A stump grinder's control console turns by hand round an upright post; this is its hub.
- Datum: top of the post's fixed collar; heights upward.
- Post: 35 mm across. A retaining washer sits 150.5 mm up.
- Two bronze bushes line the bore, one from each end: 42 mm outside, 30 mm long, each with a 52 mm flange 2 mm thick.
- The console's arm ends in a welded ring, 10 mm thick, top face 90 mm up, with a 56.5 mm hole and four M10 threads on an 84 mm circle.
- Above the ring, keep within 62 mm of the axis.
- Load: 28 kg of console about 0.5 m off the axis, and a 400 N sideways pull on it, 290 mm up and up to 580 mm off the axis. A latch 90 mm off the axis and 15 mm below the datum keeps the console from turning.
- 300 a year.

The bore must be straight for both bushes, and welding would pull it. So the hub is a separate turned piece that is screwed to the arm. S355 is ample, since the bushes do the wearing.

It is 146 mm long. With two 2 mm bush flanges that makes 150, which leaves 0.5 mm of play under the washer. Using the whole height sets the bushes' middles 116 mm apart. The latch holds the pull close to the axis, with 400 x 580 / 90 = 2.6 kN. Together with the weight, that puts about 4 kN on the lower bush: 3.8 MPa on 35 x 30 mm.

Below the ring the body is 56 mm across and centres in the 56.5 mm hole. A flange of 110 x 10 mm rests on the ring and takes four M10 screws in 11 mm holes. The neck above it is 60 mm across, which leaves about 3 mm beside the screw heads. The bore is 42 mm right through, with chamfers to start the bushes.

CAD program (build123d, mm):

```python
"""Console hub. z = 0 is its foot, 2 above the top of the post's collar; DISC_Z, RING_Z and POST_TOP are heights from the floor, where that collar's top is at 732."""

import math
from build123d import *

DISC_Z = 712
PLATE_T = 10
RING_Z = 812
POST_TOP = 882.5
HUB_SCREW_R = 42
UP = (0, 0, 1)


def polar(r, angle, centre=(0, 0)):
    return centre[0] + r * math.cos(math.radians(angle)), centre[1] + r * math.sin(math.radians(angle))


def ring_of(count, r, start=0, centre=(0, 0)):
    return [polar(r, start + 360 * k / count, centre) for k in range(count)]


def at(point, way=UP):
    """A place with its z axis along way."""
    return Location(Plane(point, x_dir=(0, 1, 0) if abs(way[0]) > 0.999 else Vector(1, 0, 0) - Vector(way) * way[0], z_dir=way))


def outline(points, corner=0, bevel=False):
    """A face through points; a third number, or else corner, rounds or bevels that corner."""
    corners = []
    for before, here, after in zip([points[-1], *points], points, [*points[1:], points[0]]):
        p, size = Vector(*here[:2]), here[2] if len(here) > 2 else corner
        a, b = (Vector(*before[:2]) - p).normalized(), (Vector(*after[:2]) - p).normalized()
        half = math.radians(a.get_angle(b)) / 2
        reach = size if bevel else size / math.tan(half)
        corners.append((p + a * reach, p + (a + b).normalized() * (size / math.sin(half) - size) if size else p, p + b * reach, size))
    edges = []
    for (start, middle, end, size), following in zip(corners, [*corners[1:], corners[0]]):
        if size:
            edges.append(Edge.make_line(start, end) if bevel else Edge.make_three_point_arc(start, middle, end))
        if (end - following[0]).length > 1e-6:
            edges.append(Edge.make_line(end, following[0]))
    face = Face(Wire(edges))
    return face if face.normal_at().Z > 0 else -face


def spin(points, on=Plane.XY, mode=Mode.ADD):
    """Revolves (radius, height) points about the plane's normal; a third number is a chamfer."""
    revolve(on * Rot(90, 0, 0) * outline(points, bevel=True), Axis(on.origin, on.z_dir), mode=mode)


def drill(places, d, depth):
    """Holes into the work from each place, against its z axis."""
    with Locations(*places):
        Cylinder(d / 2, depth, align=(Align.CENTER, Align.CENTER, Align.MAX), mode=Mode.SUBTRACT)


HUB_FOOT, HUB_TOP, RING_TOP = DISC_Z + 2 * PLATE_T + 2, POST_TOP - 2.5, RING_Z + PLATE_T

top, seat = HUB_TOP - HUB_FOOT, RING_TOP - HUB_FOOT
with BuildPart() as p:
    spin([(21, 0, 0.5), (28, 0, 1), (28, seat), (55, seat, 0.5), (55, seat + 10, 1), (30, seat + 10), (30, top, 1), (21, top, 0.5)])
    drill([at((*h, seat + 10)) for h in ring_of(4, HUB_SCREW_R, 45)], 11, 10)

result = p.part
```
